A telescopic bar swings a patient's forearm about a powered pivot. This is its fixed outer half. Lengths in mm from the pivot.

- A hub's plug, 26.7 x 21.7 and hollowed to clear the tube's weld seam, fills it from 16 to 44. M5 screws enter the plug at 23 and 37 from front and back, the faces that lie 27 mm apart inside.
- An inner bar, 25 x 20, slides in it inside a 0.9 mm plastic liner, from 149 to 237. Play there: 0.2. The liner's sheet is chosen for each lot of tube to keep that play, and its 5 mm gap, midway on the 30 mm wide side that faces the drive, clears the tube's weld seam.
- A locking knob, M8, enters from the front at 165, through a 26 x 20 mm steel boss.
- A travel stop, M5, enters from the back at 164, through a 60 x 25 mm steel plate centred at 157 that carries the forearm cuff.
- Worst load: 200 N at 370, front to back, 108 mm to one side.
- Visible, wiped down daily. 200 a year.

Inner bar and liner call for 27 x 22 mm inside. Stock S235 tube of 30 x 25 x 1.5 has that as its nominal size, and the chosen liner takes up what each lot is off, so the bar is sawn, not machined. Its back is 25 mm wide and matches the cuff's plate, and mild steel takes the welds and a powder coat.

The pull bends it most at the hub's outer screws: 200 × 333 = 67 N m. Beside the holes 1,040 mm³ of section modulus remains, so the stress is 64 MPa. The sideways offset adds 22 N m of twist, about 11 MPa of shear in the closed section.

It runs from 16 to 237 mm, 221 mm long. All holes are drilled in one jig, with the weld seam on the 30 mm wide side that faces the drive: 5.5 mm pairs for the hub, 9 mm in front for the knob and 6 mm behind for the stop. The last two go through one wall each, because their threads lie in the boss and the plate. Two small holes in front lie at 127 and 137.

CAD program (build123d, mm):

```python
"""Outer bar."""

from build123d import *

BAR_X = 30
BAR_Y = 25
BAR_WALL = 1.5
BAR_R = 3
BAR_ENDS = (16, 237)
KNOB_Z = 165
ROOT_SCREWS = (23, 37)
HANG_HOLES = ((127, 5.5), (137, 3))
BAR_STOP_Z = 164
CLEAR = {2: 2.4, 3: 3.4, 4: 4.5, 5: 5.5, 6: 6.6, 8: 9}


def facing(origin, normal):
    return Plane(origin=origin, z_dir=normal)


def bore(origin, inward, d, depth):
    return Solid.make_cylinder(d / 2, depth, facing(origin, inward))


def tube_section(w, h, wall, r):
    with BuildSketch(mode=Mode.PRIVATE) as section:
        RectangleRounded(w, h, r)
        if r > wall:
            RectangleRounded(w - 2 * wall, h - 2 * wall, r - wall, mode=Mode.SUBTRACT)
        else:
            Rectangle(w - 2 * wall, h - 2 * wall, mode=Mode.SUBTRACT)
    return section.sketch


with BuildPart() as bar:
    extrude(Plane.XY.offset(BAR_ENDS[0]) * tube_section(BAR_X, BAR_Y, BAR_WALL, BAR_R), BAR_ENDS[1] - BAR_ENDS[0])
    for z in ROOT_SCREWS:
        add(bore((-BAR_X, 0, z), (1, 0, 0), CLEAR[5], 2 * BAR_X), mode=Mode.SUBTRACT)
    for z, d in ((KNOB_Z, CLEAR[8]), *HANG_HOLES):
        add(bore((0, 0, z), (1, 0, 0), d, BAR_X), mode=Mode.SUBTRACT)
    add(bore((0, 0, BAR_STOP_Z), (-1, 0, 0), 6, BAR_X), mode=Mode.SUBTRACT)

result = bar.part
```
